- Joins one gear motor to the underside of a small robot car's chassis plate.
- Datum: the plate's underside, midway between its two holes for this piece; x forward, y outward to the wheel, z up, in mm.
- Chassis plate: 4 thick, with 3.4 holes at x ±4, y 0.
- Gearbox: its flat inner side lies at y 3. It is 18.8 thick, with two 3.2 through holes at x 0, z −3 and z −20.5.
- The gearbox's spare shaft end, 5.4 in diameter, sticks out 9 inboard at x 20.5, z −11.75.
- Load: 20 N upward at the wheel, 39 outboard of the plate's holes, and 0.08 N m of motor torque about y.
- The user assembles it with a screwdriver alone, without a spanner.
- 8,000 a year.

With no spanner to hold a nut, this piece has to take the threads itself. A plain block of 6061 aluminium does that: 14 x 6 mm flat bar, sawn 25 mm long, then drilled and tapped from two directions.

The wheel load tries to tip the block about its outer edge, with 20 x (39 − 3) = 720 N mm. The plate's screws stand 3 mm from that edge, so the two share 240 N. That is light work for M3 threads 8 mm deep.

The gearbox bolts pass right through the 6 mm thickness, which gives two diameters of thread. The upper bolt runs between the two vertical threads and leaves 1 mm of metal on each side. The lower one has 3 mm of metal below it. The vertical holes are drilled 10.5 mm deep, so the tap has room to run out.

The model, in build123d:

```python
"""Motor mount. Hangs from z = 0, where it meets the lower plate."""

from build123d import *

DOWN = (Align.CENTER, Align.CENTER, Align.MAX)
M3 = 3
M3_CORE = 2.5
BOLT_PITCH = 17.5
MOUNT_W, MOUNT_T, MOUNT_H = 14, 6, 25
MOUNT_SCREW_PITCH = 8
MOUNT_THREAD = 8
MOUNT_DRILL = 10.5
MOUNT_BOLT_DEPTHS = (3, 3 + BOLT_PITCH)

with BuildPart() as mount:
    Box(MOUNT_W, MOUNT_T, MOUNT_H, align=DOWN)
    with GridLocations(MOUNT_SCREW_PITCH, 1, 2, 1):
        Cylinder(M3_CORE / 2, MOUNT_DRILL, align=DOWN, mode=Mode.SUBTRACT)
        Cylinder(M3 / 2, MOUNT_THREAD, align=DOWN, mode=Mode.SUBTRACT)
    with Locations(*[Location((0, 0, -depth), (90, 0, 0)) for depth in MOUNT_BOLT_DEPTHS]):
        Hole(M3 / 2)  # tapped for the TT gear motor's two bolts

result = mount.part
```
